We need 4,000 of these a year to mount a propeller on an electric motor whose outer bell rotates. Each airplane has two.

From the bell's front face, forward:

- Bell: four M3 threads, 5 mm deep, on a 17 mm circle. The screws are M3 x 8 with heads 5.7 mm across.
- The motor's 5 mm shaft stands out 3 mm and is to centre the part.
- The propeller's rear hub face lies 21 mm ahead. Its hub is 10 mm thick with a 6.1 mm bore, and is held by a 1.6 mm washer and a domed M6 lock nut with 9 mm of thread depth.
- Torque 0.55 N m, thrust 25 N, 9,000 rpm.
- Outdoors.

Everything here is round about one axis and must run true at 9,000 rpm, so it is turned from bar. 7075-T6 gives a strong M6 stud at low weight, and anodising protects it outdoors.

A flange 24 mm across and 3 mm thick leaves the M3 x 8 screws their full 5 mm in the bell. Torque loads each with only 0.55 / (4 × 0.0085) = 16 N. The neck is 11 mm across, the most that still clears the screw heads, by 0.15 mm, and its end is the hub's seat. A 5 H7 bore, 5 mm deep, takes the shaft without touching its end. It measures 5.000 to 5.012 mm after anodising, which narrows it, and so centres the part on a 5.000 mm shaft to within 0.012 / 2 = 0.006 mm. A 5.1 mm bore would have 0.1 mm of play and let the part sit 0.05 mm off the axis, and the 3.4 mm screw holes are too loose to correct that.

Friction at the seat must carry 0.55 N m. At 0.2 and a mean radius of 4.25 mm, that takes 650 N of clamp, or 32 MPa in the stud. The stud is 19 mm long and puts 7.4 mm in the nut. The thread starts 3 mm inside the hub, so the nut can tighten.

CAD program (CadQuery, mm):

```python
"""Propeller adapter."""

import cadquery as cq

M3_HOLE = 3.4
ADAPTER_FLANGE_D, ADAPTER_FLANGE, ADAPTER_CIRCLE = 24, 3, 17
ADAPTER_D = 11
ADAPTER_SEAT = 21
STUD_D = 6
STUD_LENGTH = 19
ADAPTER_PILOT_D, ADAPTER_PILOT = 5, 5  # H7 after anodising, on the motor's 5 mm shaft
ADAPTER_LENGTH = ADAPTER_SEAT + STUD_LENGTH
ADAPTER_PROFILE = [  # radius, z
    (ADAPTER_FLANGE_D / 2, 0), (ADAPTER_FLANGE_D / 2, ADAPTER_FLANGE), (ADAPTER_D / 2, ADAPTER_FLANGE),
    (ADAPTER_D / 2, ADAPTER_SEAT), (STUD_D / 2, ADAPTER_SEAT), (STUD_D / 2, ADAPTER_LENGTH - 0.7), (STUD_D / 2 - 0.7, ADAPTER_LENGTH),
]

adapter = (
    cq.Workplane("XZ")
    .polyline([(0, 0), *ADAPTER_PROFILE, (0, ADAPTER_LENGTH)])
    .close()
    .revolve(360, (0, 0), (0, 1))
    .copyWorkplane(cq.Workplane("XY"))
    .circle(ADAPTER_PILOT_D / 2)
    .cutBlind(ADAPTER_PILOT)
    .polarArray(ADAPTER_CIRCLE / 2, 0, 360, 4)
    .circle(M3_HOLE / 2)
    .cutBlind(ADAPTER_FLANGE)
)

result = adapter
```
